- Sloping end member of a tailgate frame: the left one, looking out from the load bed.
- Datum: the gate's lower outer corner. The member leans outward at 54 degrees above horizontal; distances run up that slope.
- The gate's other members are 40 x 20 mm tubes, 20 mm deep along the vehicle. The bottom rail meets the member at the corner. The top rail's end lands on its inner edge between 152 and 202 mm.
- The bed side's rim ends at 204 mm and carries a latch.
- The latch's catch lies on the outward face, with two rivet holes at 122 and 165 mm, 23 mm in from the outer edge.
- A rubber bumper on the bed presses the opposite face at 166 mm.
- A push-in plug with a 2 mm head closes the top end. A blind rivet, through the tube's wall alone, closes a hole in the outer edge at 182 mm.
- The load can push the gate out with 420 N at each latch.
- Outdoors, coated after welding. 400 a year.

The member has to meet two 40 x 20 mm rails with flush faces, so I saw it from the same tube, with 2 mm walls, in 6063-T6.

At the foot, the slope and the bottom rail share their corner equally: each is cut at 27 degrees, and the welded seam closes both tubes. The top is cut square at 202 mm. There the whole end of the top rail lands on the inner edge, and the member stays 2 mm below the bed's rim. On its middle line it is 192 mm long.

The latch pulls its catch toward the bed, against the tube's face, but 10 mm above the tube's end. The two rivets therefore locate the catch and keep its lower end from lifting. Even the upper one alone would see only 420 x 10 / 37 = 114 N, so 5.1 mm holes in one wall are enough for 4.8 mm rivets. The pull comes in beside the top rail's joint, so the tube is hardly bent.

A 6 mm hole in the outer edge vents the tube, and a rivet hole lies above it. With the foot mitred and the catch's holes in one face only, the piece is left-handed.

CAD program (CadQuery, mm):

```python
"""Gate end A. z runs up the slope from the middle of the mitred foot, 10.2 up the slope from the gate's lower outer corner and 20 inward.
x points to the outer edge, and the catch's face is y = -10."""

import math
import cadquery as cq


def tan(angle):
    return math.tan(math.radians(angle))


RIVET_HOLE = 5.1
FLARE = 54
SIDE_H = 204
SIDE_THICK = 46
GATE_W = 40
GATE_T = 20
GATE_WALL = 2
GATE_END_RIVET, GATE_END_VENT = 182, (147, 6)  # up the slope, in the outer edge; the vent's second figure is its diameter
CATCH_RIVETS = (122, 165)

GATE_MITRE = FLARE / 2
GATE_END_START = GATE_W / 2 * tan(GATE_MITRE)
GATE_END_LENGTH = SIDE_H - 2 - GATE_END_START

bore = (
    cq.Workplane("XY", origin=(0, 0, -GATE_W))
    .rect(GATE_W - 2 * GATE_WALL, GATE_T - 2 * GATE_WALL)
    .extrude(GATE_END_LENGTH + 2 * GATE_W)
    .edges("|Z")
    .fillet(0.5)
)

# A rectangular tube with a mitred foot
end = (
    cq.Workplane("XZ")
    .polyline(
        [
            (-GATE_W / 2, GATE_END_START),
            (GATE_W / 2, -GATE_END_START),
            (GATE_W / 2, GATE_END_LENGTH),
            (-GATE_W / 2, GATE_END_LENGTH),
        ]
    )
    .close()
    .extrude(GATE_T / 2, both=True)
    .edges("|Z")
    .fillet(GATE_WALL + 0.5)
    .cut(bore)
)

# The catch's rivets
end = end.cut(
    cq.Workplane("XZ", origin=(0, -GATE_T / 2, 0))
    .pushPoints([(GATE_W / 2 - SIDE_THICK / 2, up - GATE_END_START) for up in CATCH_RIVETS])
    .circle(RIVET_HOLE / 2)
    .extrude(-GATE_WALL)
)

# The rivet and the vent in the outer edge
for up, diameter in ((GATE_END_RIVET, RIVET_HOLE), GATE_END_VENT):
    end = end.cut(
        cq.Workplane("YZ", origin=(GATE_W / 2, 0, up - GATE_END_START))
        .circle(diameter / 2)
        .extrude(-GATE_WALL)
    )

result = end
```
